A toy car takes three R6 cells from below, and this piece closes their bay. Measure from the chassis underside, at the middle of the bay's front edge: x across, y rearward, z up.

- Opening: x ±26.9, y 0 to 45.2.
- Cells, up to 14.5 across and 50.5 long, lie along x at y 7.6, 22.6 and 37.6, with axes at z 8.7.
- Bay ends: contacts, ribs and shoulders of the chassis stand in from the walls. Between the cells and behind the last, all is clear within x ±25.7 up to z 5.8.
- Front edge: two slots 6.4 wide at x ±17. Ahead of each is a ledge 1.2 thick that starts at y -1.5, with room over it to y -3.6.
- Rear: a round-ended recess, 6.9 wide and 3.2 deep, runs to x 21, y 49.6, where the chassis has a 1.8 pilot for a 2.2 thread-forming screw.
- Opens only with a tool, and the fastener stays with the door.
- Flush underneath; must hold the cells in a fall from a table.
- 200,000 a year.

The largest cell leaves 1.45 mm above the underside, so the plate is 1.4 mm. That is thin for a span of 53 mm, so I add three ribs, 1 mm thick, in the free wedges beside the cells: two 3.8 mm high and one 3 mm at the rear. They stiffen it only across. From the tabs to the screws, 51 mm, the bare plate carries the cells: at 40 MPa it yields under 90 N, some 130 times their weight. Bare ears for the screws would be weaker still. They are as thin, only 6.4 mm wide, and take 47% of the force 4.6 mm from their roots, so one alone would yield when the cells press with about 39 N, and two under 77 N. Each therefore has two ribs, 1 mm thick and 1.8 mm high, from its boss to the rear rib. With these the two ears hold to 160 N, more than the plate. A hard landing can exceed the plate's 90 N, so moulded doors must first pass the fall with cells in.

Two tabs, 5.8 mm wide, reach 1.6 mm over the chassis ledges, and two screws hold the back. Each ear has a 4.4 mm recess for the head, over a lip with a 1.9 mm hole. The 2.2 mm thread cuts through that lip once. A screw with a 1.5 mm waist then hangs loose in it and can't fall out.

One screw, at x 21, is not enough: the middle of the cells lies just outside the line from the tab at x -17 to it. In a fall, the rear corner at x -26.6, 48 mm from that screw, would be held only by the thin plate's resistance to twist. So the second ear and screw sit at x -21, y 49.6. I ask the chassis designer for a recess there like the first, 6.9 mm wide and 3.2 mm deep, with a 1.8 mm pilot; the door doesn't close without it. The black battery wire must then pass behind the new pilot's boss.

It is moulded in ABS, parted at the plate's inner face. The undersides of the tabs lie on that face, so the mould needs no slide. Two grooves, 0.4 mm deep and 12 mm long, give the thumb a grip. They run across, because the door is drawn off its ledges toward the rear, and grooves that run front to back would give no hold on that pull. They are centred on x 0, at y 2 and 4.5. A groove this deep doubles the stress in the plate, and there the bending moment is under half that in the middle.

The part in FreeCAD (millimetres):

```python
"""Battery door. The origin lies 8.6 behind the bay's front edge and 3.2 below the chassis underside."""

import math
import FreeCAD as App
import Part
from FreeCAD import Vector

DRAFT, RIB_DRAFT = 1, 0.6  # degrees, on walls and on ribs and bosses
FLOOR_Z = 3.2
CELL_Y = (-1, 14, 29)
BAY_HALF = 26.9
BAY_Y = (-8.6, 36.6)
LID_T, LID_SCREWS = 1.4, [(21, 41), (-21, 41)]
LID_LIP_D = 1.9
LID_TAB_X, LID_TAB_W = 17, 5.8
CELL_PITCH = CELL_Y[1] - CELL_Y[0]


def rect(x0, x1, y0, y1, z):
    return Part.makePolygon([Vector(x0, y0, z), Vector(x1, y0, z), Vector(x1, y1, z), Vector(x0, y1, z), Vector(x0, y0, z)])


def pad(sides, start, end, draft=0):
    """Extrudes a rectangle (x0, x1, y0, y1) upward; the draft narrows it toward the end."""
    x0, x1, y0, y1 = sides
    if not draft:
        return Part.makeBox(x1 - x0, y1 - y0, end - start, Vector(x0, y0, start))
    inset = (end - start) * math.tan(math.radians(draft))
    top = rect(x0 + inset, x1 - inset, y0 + inset, y1 - inset, end)
    return Part.makeLoft([rect(x0, x1, y0, y1, start), top], True, True)


def band(width, x, y0, y1, start, end):
    """A strip along y with a round end at y1."""
    r = width / 2
    sides = Part.makePolygon([Vector(x - r, y1, start), Vector(x - r, y0, start), Vector(x + r, y0, start), Vector(x + r, y1, start)])
    tip = Part.Arc(Vector(x + r, y1, start), Vector(x, y1 + r, start), Vector(x - r, y1, start)).toShape()
    return Part.Face(Part.Wire([*sides.Edges, tip])).extrude(Vector(0, 0, end - start))


def holes(d, centres, start, end):
    return [Part.makeCylinder(d / 2, end - start, Vector(x, y, start)) for x, y in centres]


def lid_tabs(start, end):
    """The battery door's two tabs in plan, measured from the bay's front wall."""
    return [(x - LID_TAB_W / 2, x + LID_TAB_W / 2, BAY_Y[0] + start, BAY_Y[0] + end) for x in (LID_TAB_X, -LID_TAB_X)]


low, high = FLOOR_Z, FLOOR_Z + LID_T
plate = pad((-BAY_HALF + 0.3, BAY_HALF - 0.3, BAY_Y[0] + 0.4, BAY_Y[1] - 0.2), low, high)
plate = plate.makeFillet(0.5, [e for e in plate.Edges if e.BoundBox.ZLength > LID_T / 2])
door = plate.fuse([band(6.4, x, BAY_Y[1] - 2, y, low, high) for x, y in LID_SCREWS]).removeSplitter()

bosses = []
for x, y in LID_SCREWS:  # two ribs on each ear, from its boss to the rear rib
    bosses.append(Part.makeCone(3.2, 3.2 - 1.8 * math.tan(math.radians(DRAFT)), 1.8, Vector(x, y, high)))
    for middle in (x - 2.6, x + 2.6):
        bosses.append(pad((middle - 0.5, middle + 0.5, BAY_Y[1] - 0.8, y), high, high + 1.8, RIB_DRAFT))
door = door.fuse(bosses).removeSplitter()
door = door.cut(holes(4.4, LID_SCREWS, low, low + 1.9))
door = door.cut(holes(LID_LIP_D, LID_SCREWS, low, high + 2))

tabs = [pad(tab, low, high) for tab in lid_tabs(-1.2, 0.5)]
tabs += [pad(tab, high, high + 1.2) for tab in lid_tabs(-3.1, 1.6)]
door = door.fuse(tabs).removeSplitter()

ribs = []
for y, rise in ((CELL_Y[1] - CELL_PITCH / 2, 3.8), (CELL_Y[1] + CELL_PITCH / 2, 3.8), (BAY_Y[1] - 0.8, 3)):  # ribs between the cells and behind the last
    ribs.append(pad((-BAY_HALF + 2, BAY_HALF - 2, y - 0.5, y + 0.5), high, high + rise, RIB_DRAFT))
door = door.fuse(ribs).removeSplitter()

for y in (BAY_Y[0] + 2, BAY_Y[0] + 4.5):  # thumb grip, across the pull
    door = door.cut(pad((-6, 6, y - 0.6, y + 0.6), low, low + 0.4))

result = door.removeSplitter()
Part.show(result)
```
